Please design the foot of a tilting microphone mount. It screws onto 5/8-27 UNS stand studs and clamps the head's tongue.

Datum is the foot's underside, on the stud's axis. The pivot is 30.5 mm up. The tongue is 6.2 mm thick with a 10 mm radius about the pivot; above it a neck 21 mm wide begins 12.5 mm from the pivot, and the head must tilt 90 degrees each way. An M6 bolt crosses the joint. Its nut (10 mm across flats, 5.2 high) bears 5.2 mm from the centre plane and must not turn. On the other side a 12 x 1.6 mm washer has its outer face at 9.2 mm, under a turning boss of 14.5 mm.

The bolt pulls 490 N normally and 980 N at worst; the joint holds 0.9 N·m. An adapter nose, 14.4 mm across, tightens against the socket's floor 12 mm up. Indoors, 50,000 a year.

The cheeks must bend onto the tongue under finger torque, yet carry 980 N. I mould them in ABS. The mould opens along the pivot, with slides for slot and socket; the 5/8-27 thread is tapped afterwards, 10.5 mm deep.

The slot is 6.2 mm wide at its floor, 16.5 mm up, and its draft opens it to about 6.5 mm at the pivot. That leads the tongue in, and the bolt closes the rest. The cheeks end in an 11 mm radius, which clears the neck by 1.5 mm.

The nut sits in a hexagon pocket with crush ribs, so it neither turns nor drops out. The washer is sunk in the other cheek. The nut's face may be only 8.9 mm across and its countersink 6.75 mm, which leaves 26 mm². There the ABS bears up to 19 MPa, and twice that at 980 N, where the seat slowly beds in.

The foot is 24.6 mm across, thick enough to sink, so pockets from the socket's floor core the cheeks, and four 2.6 mm holes the corners.

The model, in FreeCAD:

```python
"""Fork."""

import FreeCAD as App
import Part
from FreeCAD import Vector
from math import atan, cos, radians, sin, sqrt, tan

LEAST_DRAFT = 0.6
PLAY, SNUG = 0.3, 0.15  # for mouldings that slide, and that are keyed or glued
TIGHT, CRUSH_RIB_D = 0.4, 0.8  # a press fit is made by crush ribs
GATE_FLAT = 0.3  # sinks a gate's scar below a round face
PIVOT_D = 6.3
TONGUE_T = 6.2
FORK_PIVOT, FORK_TOP_R, FORK_SLOT_FLOOR = 30.5, 11, 16.5
FORK_SLOT_W = TONGUE_T  # at its floor; its draft leads the tongue in, and the knob bends the cheeks parallel
FORK_FOOT_W, FORK_TOP_W, FORK_FOOT_DEPTH = 24.6, 19, 24.6
FORK_SIDE_R, FORK_CROWN, FORK_EDGE = 25, 1.8, 1.2
NUT_SEAT, NUT_RECESS_D, NUT_RECESS_AT = 5.2, 13, 8.6
SOCKET_DEPTH, SOCKET_THREAD, SOCKET_CORE_D, SOCKET_MOUTH_D, SOCKET_LEAD = 12, 10.5, 15, 16.6, 1.4
CHEEK_WALL, CHEEK_POCKET = 2, 10.5
CORNER_CORES, CORNER_CORE_D, CORNER_CORE_L = (13.6, 16), 2.6, 23
STAND_D = 15.875
ROOT_D = 14.4
HEX_AF = 10
KNOB_SEAT = 9.2
WASHER_D = 12
WASHER_T = 1.6
BOSS_D = 14.5


def drafted(height):
    """How far a wall leans over its height."""
    return height * tan(radians(LEAST_DRAFT))


def crowned(x, less):
    """The fork's outline from the side, drawn in by the crown."""
    lean = atan((FORK_FOOT_DEPTH / 2 - FORK_TOP_R) / FORK_PIVOT)
    r = FORK_TOP_R - less
    y, z = r * cos(lean), FORK_PIVOT + r * sin(lean)
    front, back = Vector(x, y, z), Vector(x, -y, z)
    top = Part.Arc(front, Vector(x, 0, FORK_PIVOT + r), back).toShape()
    rest = Part.makePolygon(
        [
            back,
            Vector(x, less - FORK_FOOT_DEPTH / 2, 0),
            Vector(x, FORK_FOOT_DEPTH / 2 - less, 0),
            front,
        ]
    )
    return Part.Wire([top] + rest.Edges)


def lens(z, width, radius):
    """Two arcs that meet on the y axis."""
    reach = sqrt(radius**2 - (radius - width / 2) ** 2)
    start, end = Vector(0, -reach, z), Vector(0, reach, z)
    return Part.Wire(
        [
            Part.Arc(start, Vector(width / 2, 0, z), end).toShape(),
            Part.Arc(end, Vector(-width / 2, 0, z), start).toShape(),
        ]
    )


def tapered_hexagon(x, flats, height):
    """A hexagonal pocket that widens from x by its draft, with a crush rib on each flat."""
    centre, axis = Vector(x, 0, FORK_PIVOT), Vector(1, 0, 0)
    rib = Part.makeCone(
        CRUSH_RIB_D / 2,
        CRUSH_RIB_D / 2 - drafted(height),
        height,
        centre + Vector(0, 0, (HEX_AF - TIGHT + CRUSH_RIB_D) / 2),
        axis,
    )
    ribs = [rib.rotated(centre, axis, a) for a in range(30, 360, 60)]

    # each pair of opposite flats bounds a slab
    seat, mouth = flats / 2, flats / 2 + drafted(height)
    z = FORK_PIVOT - flats
    corners = [
        Vector(x, -seat, z),
        Vector(x + height, -mouth, z),
        Vector(x + height, mouth, z),
        Vector(x, seat, z),
    ]
    slab = Part.Face(Part.makePolygon(corners + corners[:1])).extrude(Vector(0, 0, 2 * flats))
    hexagon = slab.common(slab.rotated(centre, axis, 60)).common(slab.rotated(centre, axis, 120))
    return hexagon.cut(ribs)


def fork_slot():
    floor, top = FORK_SLOT_W / 2, FORK_SLOT_W / 2 + drafted(2 * FORK_PIVOT)
    z = FORK_SLOT_FLOOR + 2 * FORK_PIVOT
    y = -0.75 * FORK_FOOT_DEPTH
    corners = [
        Vector(-floor, y, FORK_SLOT_FLOOR),
        Vector(floor, y, FORK_SLOT_FLOOR),
        Vector(top, y, z),
        Vector(-top, y, z),
    ]
    return Part.Face(Part.makePolygon(corners + corners[:1])).extrude(Vector(0, -2 * y, 0))


def cheek_pocket(z, inset):
    """A segment of a circle as wide as the adapter's nose, with rounded corners."""
    chord = TONGUE_T / 2 + CHEEK_WALL + inset
    r, corner_r = ROOT_D / 2 - inset, 0.7 - inset
    # centre of a rounded corner, and the direction to it
    x = -chord - corner_r
    y = sqrt((r - corner_r) ** 2 - x**2)
    ux, uy = x / (r - corner_r), y / (r - corner_r)
    # middle of the corner's arc
    length = sqrt((1 + ux) ** 2 + uy**2)
    mx, my = x + corner_r * (1 + ux) / length, y + corner_r * uy / length

    a, b = Vector(-chord, -y, z), Vector(-chord, y, z)
    c, d = Vector(r * ux, r * uy, z), Vector(r * ux, -r * uy, z)
    return Part.Wire(
        [
            Part.LineSegment(a, b).toShape(),
            Part.Arc(b, Vector(mx, my, z), c).toShape(),
            Part.Arc(c, Vector(-r, 0, z), d).toShape(),
            Part.Arc(d, Vector(mx, -my, z), a).toShape(),
        ]
    )


half = FORK_FOOT_W / 2 + 0.5

# crowned front, top and back
fork = Part.makeLoft(
    [crowned(x, less) for x, less in ((-half, FORK_CROWN), (0, 0), (half, FORK_CROWN))], True
)

# bulged, tapering sides
sides = Part.makeLoft(
    [
        lens(z, width, FORK_SIDE_R)
        for z, width in ((-1, FORK_FOOT_W), (FORK_PIVOT + FORK_TOP_R + 1, FORK_TOP_W))
    ],
    True,
    True,
)
fork = fork.common(sides)
left = min(fork.Faces, key=lambda f: f.CenterOfMass.x)
right = max(fork.Faces, key=lambda f: f.CenterOfMass.x)
foot = min(fork.Faces, key=lambda f: f.CenterOfMass.z)
fork = fork.makeFillet(FORK_EDGE, Part.Compound([left, right, foot]).Edges)

gate = Part.makeBox(
    4 * FORK_FOOT_W,
    2,
    4 * FORK_PIVOT,
    Vector(-2 * FORK_FOOT_W, FORK_FOOT_DEPTH / 2 - GATE_FLAT, -2 * FORK_PIVOT),
)
fork = fork.cut(gate).cut(fork_slot())

for side, seat in ((-1, KNOB_SEAT), (1, NUT_SEAT)):
    pivot = Part.makeCone(
        PIVOT_D / 2 - 0.1, PIVOT_D / 2, seat, Vector(0, 0, FORK_PIVOT), Vector(side, 0, 0)
    )
    fork = fork.cut(pivot)

fork = fork.cut(tapered_hexagon(NUT_SEAT, HEX_AF + SNUG, half))
fork = fork.cut(
    Part.makeCylinder(NUT_RECESS_D / 2, half, Vector(NUT_RECESS_AT, 0, FORK_PIVOT), Vector(1, 0, 0))
)

# the washer's seat, and room for the boss
for seat, d in ((KNOB_SEAT - WASHER_T, WASHER_D + PLAY), (KNOB_SEAT - PLAY, BOSS_D + 2 * PLAY)):
    fork = fork.cut(Part.makeCylinder(d / 2, half, Vector(-seat, 0, FORK_PIVOT), Vector(-1, 0, 0)))

# 5/8-27 UNS socket with a lead-in
fork = fork.cut(Part.makeCylinder(STAND_D / 2, 2 * SOCKET_THREAD, Vector(0, 0, -SOCKET_THREAD)))
fork = fork.cut(Part.makeCylinder(SOCKET_CORE_D / 2, SOCKET_DEPTH))
fork = fork.cut(Part.makeCone(SOCKET_MOUTH_D / 2, SOCKET_CORE_D / 2, SOCKET_LEAD))

# the cheeks are cored from the socket
pocket = Part.makeLoft(
    [
        cheek_pocket(SOCKET_DEPTH, 0),
        cheek_pocket(SOCKET_DEPTH + CHEEK_POCKET, drafted(CHEEK_POCKET)),
    ],
    True,
    True,
)
fork = fork.cut(pocket).cut(pocket.mirror(Vector(0, 0, 0), Vector(1, 0, 0)))

# and the corners from the foot
for x in (-CORNER_CORES[0] / 2, CORNER_CORES[0] / 2):
    for y in (-CORNER_CORES[1] / 2, CORNER_CORES[1] / 2):
        core = Part.makeCone(
            CORNER_CORE_D / 2,
            CORNER_CORE_D / 2 - drafted(CORNER_CORE_L),
            CORNER_CORE_L,
            Vector(x, y, 0),
        )
        fork = fork.cut(core)

result = fork
Part.show(result)
```
